A sliding glass door on a laboratory balance needs a grip that one finger or a gloved hand can push either way with up to 2 N. It lies on the outer face of a 3 mm pane over a 4 mm hole, and an M3 thumb screw with a 10 mm shank comes through from inside; from that hole a post stands 13 mm away along the travel, and the housing 35 mm below. Each balance has three doors, so 9,000 are needed a year, and they are wiped with ethanol.

At 9,000 a year a moulding in ABS is the cheap way to a ribbed grip. It is 56 mm long, 12 mm high and 8 mm thick, which stays clear of post and housing.

Solid, it would sink and cool slowly, so each side is hollowed to a 4 mm web inside a rim that is 2 mm thick, and 1.5 mm along the glass. Ten ribs at 4.8 mm pitch, standing off the glass, cross each hollow and give the finger something to push against. They are drafted 10° and face the two mould halves; a slide forms the face that lies on the glass. The hollows' walls are drafted 1°; straight, they would scrape along the cores for their whole 2 mm depth. The outermost ribs end 1 mm lower than the others, where the rim is rounded, and still run into it. Another 1.2 mm off them would leave a slit that narrows to 0.2 mm, too thin for the mould's steel.

The screw reaches 7 mm past the pane. A pad in the middle thickens the web to 6 mm there, which leaves 1.5 mm of plastic each side of an M3 thread 8 mm long. The thread is tapped afterwards, so the mould needs no unscrewing core.

The model, in FreeCAD:

```python
"""Handle.

The origin lies on the pane's outer face, at the middle of its hole. z points away from the glass, y along the door's travel,
and x along the grip, which stands upright on a side door.
"""

import math

import FreeCAD as App
import Part
from FreeCAD import Vector

HANDLE_L = 56
HANDLE_H = 12
HANDLE_T = 8
HANDLE_RIBS = 10
UP = Vector(0, 0, 1)
PITCH = {3: 0.5, 4: 0.7, 8: 1.25}


def slope(angle):
    return math.tan(math.radians(angle))


def tapped(at, along, size, length):
    """What drill and tap take away."""
    r = {3: 2.5, 4: 3.3, 8: 6.8}[size] / 2
    depth = length + 4 * PITCH[size]
    thread = Part.makeCylinder(size / 2, length, at, along)
    drill = Part.makeCylinder(r, depth, at, along)
    tip = Part.makeCone(r, 0, 0.6 * r, at + along * depth, along)
    return thread.multiFuse([drill, tip]).removeSplitter()


def pad(x, z, tip_y, root_y, draft):
    """A drafted block that spans x and z at its tip."""
    levels = []
    for y in (tip_y, root_y):
        grow = abs(y - tip_y) * slope(draft)
        x0, x1 = x[0] - grow, x[1] + grow
        z0, z1 = z[0] - grow, z[1] + grow
        levels.append(Part.makePolygon([
            Vector(x0, y, z0), Vector(x1, y, z0), Vector(x1, y, z1), Vector(x0, y, z1), Vector(x0, y, z0),
        ]))
    return Part.makeLoft(levels, True, True)


def arch(length, low, high, radius, y):
    """A rectangle across the XZ plane with its two upper corners rounded."""
    x = length / 2
    shoulder = high - radius
    c = radius * math.sqrt(0.5)
    a, b = Vector(-x, y, low), Vector(-x, y, shoulder)
    d, e = Vector(-x + radius, y, high), Vector(x - radius, y, high)
    f, g = Vector(x, y, shoulder), Vector(x, y, low)
    curves = [
        Part.LineSegment(a, b),
        Part.Arc(b, Vector(-x + radius - c, y, shoulder + c), d),
        Part.LineSegment(d, e),
        Part.Arc(e, Vector(x - radius + c, y, shoulder + c), f),
        Part.LineSegment(f, g),
        Part.LineSegment(g, a),
    ]
    return Part.Wire([curve.toShape() for curve in curves])


HANDLE_HOLES = [tapped(Vector(0, 0, 0), UP, 3, 8)]


def handle_blank():
    rim, web, pitch = 2, 4, 4.8
    side = -HANDLE_T / 2

    # half the grip, drafted from the middle plane to its side
    inset = HANDLE_T / 2 * slope(2)
    outline = arch(HANDLE_L, -3, HANDLE_H, 10, 0)
    outer = arch(HANDLE_L - 2 * inset, -3 + inset, HANDLE_H - inset, 10 - inset, side)
    half = Part.makeLoft([outline, outer], True, True)
    edges = [e for e in half.Edges if abs(e.CenterOfMass.y - side) < 0.001 and e.CenterOfMass.z > -2]
    half = half.makeFillet(1, edges)
    below = Part.makeBox(2 * HANDLE_L, 2 * HANDLE_T, HANDLE_H, Vector(-HANDLE_L, -HANDLE_T, -HANDLE_H))
    half = half.cut(below)

    # the field inside the rim, down to the web, drafted to leave the mould's core
    grow = HANDLE_T * slope(1)
    floor = arch(HANDLE_L - 2 * rim, 1.5, HANDLE_H - rim, 8, -web / 2)
    mouth = arch(HANDLE_L - 2 * rim + 2 * grow, 1.5 - grow, HANDLE_H - rim + grow, 8 + grow, -web / 2 - HANDLE_T)
    half = half.cut(Part.makeLoft([floor, mouth], True, True))

    pads = []
    for k in range(HANDLE_RIBS):
        x = (k - (HANDLE_RIBS - 1) / 2) * pitch
        top = HANDLE_H - 1.5 - 1.0 * (abs(x) > 20)  # the outermost end inside the rim's rounded corners
        pads.append(pad((x - 0.5, x + 0.5), (1, top), side + 0.8, -1, 10))
    pads.append(pad((-2.4, 2.4), (1, HANDLE_H - 1.5), side + 1, -1, 3))
    half = half.multiFuse(pads).removeSplitter()

    return half.fuse(half.mirror(Vector(0, 0, 0), Vector(0, 1, 0))).removeSplitter()


handle = handle_blank().cut(HANDLE_HOLES)

result = handle
Part.show(result)
```
